A robot's cover has two halves; this is the lower one, which closes the gap between chassis tray and lid. Measure from the cover's middle and the tray's top.

The tray offers two flat ledges, outward from x ±110. Six M6 studs pass down into them at (±121, -153), (±135, -4) and (±135, 143), under posts that carry the lid. Between the ledges, battery and electronics are lifted out, and a cable plug passes at the rear, as far as y 230.

The lid's top lies 50 mm up and is 1.9 mm thick. It is flat over 296 x 532 mm. At each side it slopes down at 45° to a total width of 370, where it is only 322 long. The housing must stay inside it and not touch it.

The posts bring the clamping force; otherwise it carries only itself. Motor drivers inside need air. Rain may enter. 300 a year.

The lid's outline, long with clipped corners, asks for eight walls round an open floor. That folds from one piece of 1.52 mm 5052, laser cut and then powder coated. No corner is welded: the walls stop a few millimetres short of each other, since rain may enter anyway.

The pan measures 366 x 528 mm, 2 mm inside the lid at the sides and ends. Front and rear walls are 47.2 mm high and end 0.9 mm under the lid's flat. The side walls are only 9.8 mm high, because the lid slopes down over them, and the corner walls slant between the two heights. The side walls clear that slope by 1.8 mm, before paint. A lid folded 1° too steep comes nearly 0.9 mm closer there; it would touch walls 2 mm higher, which clear the slope by only 0.35 mm. Seen from the side, a slit of 1.8 mm stays open under the lid's edge, where rain may enter.

A 222 x 432 mm opening in the floor leaves the ledges' inner edges free and reaches y 232 for the plug. Six 6.6 mm holes take the studs. Fifteen upright slots, 3 x 22 mm, let air in through the front wall.

The model, in FreeCAD:

```python
"""Lower housing. An eight-sided pan about the cover's middle, whose walls end just under the lid."""

import math
import FreeCAD as App
import Part
from FreeCAD import Vector

THIN = 1.52
SHEET = 1.9
CLEAR = {3: 3.4, 4: 4.5, 5: 5.5, 6: 6.6, 8: 9}
MID_Y = -8  # middle of the cover
TRAY_TOP = 120
TRAY_OPEN = 110
LID_Z = 170
LID_X = 148
LID_Y = 266
BEVEL_X = 185
BEVEL_Y = 161
HOUSING_INSET, HOUSING_OPEN_Y = 2, (-208, 224)  # the lid's plug passes behind the electronics unit
LOUVRES, LOUVRE_PITCH, LOUVRE_W, LOUVRE_H, LOUVRE_Z = 15, 9, 3, 22, 148
POSTS = [(s * x, y) for s in (-1, 1) for x, y in ((121, -161), (135, -12), (135, 135))]
Z = Vector(0, 0, 1)


def polygon(points):
    return Part.Face(Part.makePolygon(points + points[:1]))


def flange(root, outline, t, r):
    """A bend and its flange; the outline's first two corners lie on the bend.

    root lies on the sheet's outer face: x along the bend, y toward the flange, z through the sheet.
    """
    (x0, _), (x1, _) = outline[:2]
    section = polygon([Vector(x0, 0, 0), Vector(x0, 0, t), Vector(x1, 0, t), Vector(x1, 0, 0)])
    bent = section.revolve(Vector(0, 0, r + t), Vector(1, 0, 0), 90)
    wall = polygon([Vector(x, r + t, r + t + z) for x, z in outline]).extrude(Vector(0, -t, 0))
    return bent.fuse(wall).removeSplitter().transformed(root.toMatrix())


def slot(x, y, z):
    """An upright louvre, cut from y through the sheet."""
    w, h = LOUVRE_W / 2, (LOUVRE_H - LOUVRE_W) / 2
    a, b = Vector(x - w, y, z - h), Vector(x + w, y, z - h)
    c, d = Vector(x + w, y, z + h), Vector(x - w, y, z + h)
    outline = Part.Wire([
        Part.Arc(a, Vector(x, y, z - h - w), b).toShape(),
        Part.LineSegment(b, c).toShape(),
        Part.Arc(c, Vector(x, y, z + h + w), d).toShape(),
        Part.LineSegment(d, a).toShape(),
    ])
    return Part.Face(outline).extrude(Vector(0, THIN, 0))


bend, relief = 2 * THIN, 1.5
x0, x1, y0, y1 = LID_X - HOUSING_INSET, BEVEL_X - HOUSING_INSET, LID_Y - HOUSING_INSET, BEVEL_Y - 1
high = LID_Z - SHEET - 0.9 - TRAY_TOP
low = LID_Z - (x1 - LID_X) - SHEET * math.sqrt(2) - 2.5 - TRAY_TOP  # room for a lid that is folded 1 degree too steep
half = [(x0, y0, high), (x1, y1, low), (x1, -y1, low), (x0, -y0, high)]
corners = half + [(-x, -y, z) for x, y, z in half]

flanges, normals = [], []
for (xa, ya, za), (xb, yb, zb) in zip(corners, corners[1:] + corners[:1]):
    run = Vector(xb - xa, yb - ya, 0)
    outward = Z.cross(run)
    outward.normalize()
    normals.append(outward)
    start, end = [relief + 0.8 * (z == high) for z in (za, zb)]
    top_a, top_b = [z - bend + (other - z) * gap / run.Length for z, other, gap in ((za, zb, start), (zb, za, end))]
    root = App.Placement(Vector(xa, ya, 0) - outward * bend, App.Rotation(Z, math.degrees(math.atan2(run.y, run.x))))
    flanges.append(flange(root, [(start, 0), (run.Length - end, 0), (run.Length - end, top_b), (start, top_a)], THIN, THIN))

# the floor ends where the bends begin
inset = [Vector(x, y, 0) - (m + n) * (bend / (1 + m.dot(n)))
         for (x, y, _), m, n in zip(corners, normals[-1:] + normals[:-1], normals)]
floor = polygon(inset).extrude(Vector(0, 0, THIN))
opening = Part.makeBox(2 * TRAY_OPEN + 2, HOUSING_OPEN_Y[1] - HOUSING_OPEN_Y[0], THIN,
                       Vector(-TRAY_OPEN - 1, HOUSING_OPEN_Y[0] - MID_Y, 0))
opening = opening.makeFillet(5, [e for e in opening.Edges if e.BoundBox.ZLength > THIN / 2])
holes = [Part.makeCylinder(CLEAR[6] / 2, THIN, Vector(x, y - MID_Y, 0)) for x, y in POSTS]
floor = floor.cut([opening] + holes)

pan = floor.multiFuse(flanges).removeSplitter()
louvres = [slot((i - (LOUVRES - 1) / 2) * LOUVRE_PITCH, -y0, LOUVRE_Z - TRAY_TOP) for i in range(LOUVRES)]
pan = pan.cut(louvres)

result = pan
Part.show(result)
```
